Main shaft of a servo motor: it carries the rotor and drives the customer's coupling. Datum: the shoulder at the mounting face, z = 0, positive outwards.

- Shaft end: 32 k6 x 80, on whose shoulder hubs seat fully; key 10 x 8 x 59, flush with the tip, 5 deep; M12 thread, 28 deep.
- Front bearing: bore 35, z −6 to −23, inner ring 46.5 outside; retaining ring DIN 471 35 x 1.5 in front.
- Bearing cap: fixed, round the shaft; its face is at z 3, with a recess 47 across and 6 deep, then a 36 hole round the journal.
- Balance ring: bore 40, z −35.5 to −39. Behind it, rotor sleeves of bore 40 and outside 59, shrunk on.
- Tail piece: meets this one at z −216, with a plug 26.04 across and 40 long, shrunk in.
- Loads: 87 N m; 1500 N radial at z 40; 660 N inward.
- 3000 rpm; 3,000 a year.

Seats for bearing, coupling, sleeves and plug must run true to each other, so the piece is turned from C45 bar and its seats are ground. It is 296 mm long.

The keyway is the weak section in torsion. Counting a 27 mm core, 87 N m gives 23 MPa in torsion and the belt pull 15 MPa in bending, both low for C45. In bending the retaining ring's groove is weaker: 33 mm across and 46 mm from the pull, it takes 20 MPa, which reverses at every turn and which the groove's sharp corners can raise fourfold, to 80 MPa. C45 bears about 200 MPa of that. A disc cutter lets the keyway run out gently, 4 mm short of the shoulder. An undercut at that shoulder lets a hub seat on its whole face, but only a hub that fits into the bearing cap's 47 mm recess gets there. The fixed cap stands 3 mm proud of the shoulder, and a wider hub would rub on it. Such a hub needs a spacer ring against the shoulder, 32 mm in bore, 44 mm outside and 5 mm thick.

A 43.5 mm collar stops the bearing on one side and the balance ring on the other. It stays below the inner ring's 46.5 mm.

The sleeves' seat is 40.06 mm. Even at the loosest fit, 0.027 mm, one sleeve carries over 500 N m, so no key is needed. The socket for the plug is 2 mm deeper than the plug, and a 2 mm cross-hole lets the trapped air out.

The part in FreeCAD (millimetres):

```python
"""Shaft. z = 0 is the shoulder in the plane of the mounting face."""

import FreeCAD as App
import Part
from FreeCAD import Vector
from math import radians, sin, tan

LEAD = 0.5  # lead-in chamfer
ROOT = 0.5  # radius at turned shoulders
SHRINK = 0.06
BEARING_FIT = 0.006  # on bearing journals, near the middle of k5
KEY_FIT = 0.03  # off the keyway, the middle of P9
PITCH = {3: 0.5, 4: 0.7, 5: 0.8, 6: 1.0, 12: 1.75}
STACK_X = -39
FRONT_BEARING = (35, 72, 17, 46.5)
FRONT_BEARING_X = -6
JOURNAL_RING = (35, 33, 1.5, 1.6, 3.9)  # DIN 471: seat, groove, thickness, groove width, band
SHAFT_D = 32
SHAFT_L = 80
SHAFT_CHAMFER = 1
KEY, KEYWAY_DEPTH, KEYWAY_CUTTER = (10, 8, 59), 5, 63
END_THREAD, END_THREAD_L = 12, 28
UNDERCUT = {"r": 0.6, "depth": 0.3, "width": 2.5, "slope": 15}  # DIN 509 E, so that a hub seats on the shoulder
COLLAR_D, SEAT_D = 43.5, 40
TAIL_X, TAIL_PLUG = -216, (26, 40)  # the lathe takes 300, so the tail is a second piece, shrunk in under the last rotor sleeve
VENT_D, VENT_X = 2, TAIL_X + TAIL_PLUG[1]  # lets the air out ahead of the plug
BALANCE_T = 3.5


def section(points):
    """Half a section, as radius and z, to revolve; a third number rounds that corner, but not the first."""
    corners = [Vector(p[0], 0, p[1]) for p in points]
    count = len(points)
    edges = []
    last = corners[0]
    for i in range(1, count + 1):
        point, corner = points[i % count], corners[i % count]
        if len(point) > 2:
            radius = point[2]
            back = (corners[i - 1] - corner).normalize()
            ahead = (corners[(i + 1) % count] - corner).normalize()
            half = back.getAngle(ahead) / 2
            start = corner + back * (radius / tan(half))
            middle = corner + (back + ahead).normalize() * (radius / sin(half) - radius)
            end = corner + ahead * (radius / tan(half))
            edges.append(Part.LineSegment(last, start).toShape())
            edges.append(Part.Arc(start, middle, end).toShape())
            last = end
        else:
            edges.append(Part.LineSegment(last, corner).toShape())
            last = corner
    return Part.Face(Part.Wire(edges))


def turned(points):
    """The section revolved about the z axis."""
    return section(points).revolve(Vector(0, 0, 0), Vector(0, 0, 1), 360)


def blind_hole(d, depth):
    """A tapped hole from z = 0 down: the thread at its major diameter, then the tap drill and its point."""
    core, drilled = (d - PITCH[d]) / 2, depth + 2 * PITCH[d]
    return turned([(0, 0), (d / 2, 0), (d / 2, -depth), (core, -depth), (core, -drilled), (0, -drilled - core * tan(radians(20)))])


def groove(ring, z, way=-1):
    """The groove of a retaining ring that bears at z."""
    seat, root, _, width, _ = ring
    mouth = seat / 2 + (1 if seat > root else -1)
    return [(root / 2, z), (mouth, z), (mouth, z + way * width), (root / 2, z + way * width)]


FRONT_BEARING_END = FRONT_BEARING_X - FRONT_BEARING[2]
JOURNAL_R, SEAT_R = (FRONT_BEARING[0] + BEARING_FIT) / 2, (SEAT_D + SHRINK) / 2
COLLAR_END = STACK_X + BALANCE_T
UNDERCUT_R = SHAFT_D / 2 - UNDERCUT["depth"]
SHAFT_END = [(SHAFT_D / 2 - SHAFT_CHAMFER, SHAFT_L), (SHAFT_D / 2, SHAFT_L - SHAFT_CHAMFER), (SHAFT_D / 2, UNDERCUT["width"])]
SHAFT_UNDERCUT = [(UNDERCUT_R, UNDERCUT["width"] - UNDERCUT["depth"] / tan(radians(UNDERCUT["slope"]))), (UNDERCUT_R, 0, UNDERCUT["r"])]
SHAFT_JOURNAL = [
    (JOURNAL_R - 0.2, 0), (JOURNAL_R, -0.5), (JOURNAL_R, FRONT_BEARING_END, ROOT), (COLLAR_D / 2 - LEAD, FRONT_BEARING_END), (COLLAR_D / 2, FRONT_BEARING_END - LEAD)]
SHAFT_REAR = [(SEAT_R - LEAD, TAIL_X), (SEAT_R, TAIL_X + LEAD), (SEAT_R, COLLAR_END, ROOT), (COLLAR_D / 2 - 0.3, COLLAR_END), (COLLAR_D / 2, COLLAR_END + 0.3)]
SHAFT_SOCKET = [(TAIL_PLUG[0] / 2 + LEAD, TAIL_X), (TAIL_PLUG[0] / 2, TAIL_X + LEAD), (TAIL_PLUG[0] / 2, TAIL_X + TAIL_PLUG[1] + 2, ROOT)]
KEY_FROM = SHAFT_L - KEY[2]
KEYWAY_FLOOR, KEYWAY_W = SHAFT_D / 2 - KEYWAY_DEPTH, KEY[0] - KEY_FIT

part = turned([(0, SHAFT_L), *SHAFT_END, *SHAFT_UNDERCUT, *SHAFT_JOURNAL, *SHAFT_REAR[::-1], *SHAFT_SOCKET, (0, SHAFT_SOCKET[-1][1])])
part = part.cut(turned(groove(JOURNAL_RING, FRONT_BEARING_X, 1)))

# The keyway is open at the tip and runs out toward the motor
side = -KEYWAY_W / 2
floor_end = Vector(side, KEYWAY_FLOOR, KEY_FROM)
cutter_low = Vector(side, KEYWAY_FLOOR + KEYWAY_CUTTER / 2, KEY_FROM - KEYWAY_CUTTER / 2)
cutter_far = Vector(side, KEYWAY_FLOOR + KEYWAY_CUTTER, KEY_FROM)
up = Vector(0, 0, SHAFT_L)
keyway = Part.Wire([
    Part.Arc(floor_end, cutter_low, cutter_far).toShape(),
    Part.LineSegment(cutter_far, cutter_far + up).toShape(),
    Part.LineSegment(cutter_far + up, floor_end + up).toShape(),
    Part.LineSegment(floor_end + up, floor_end).toShape(),
])
part = part.cut(Part.Face(keyway).extrude(Vector(KEYWAY_W, 0, 0)))

part = part.cut(Part.makeCylinder(VENT_D / 2, SEAT_D, Vector(0, 0, VENT_X), Vector(-1, 0, 0)))
part = part.cut(blind_hole(END_THREAD, END_THREAD_L).translated(Vector(0, 0, SHAFT_L)))

result = part
Part.show(result)
```
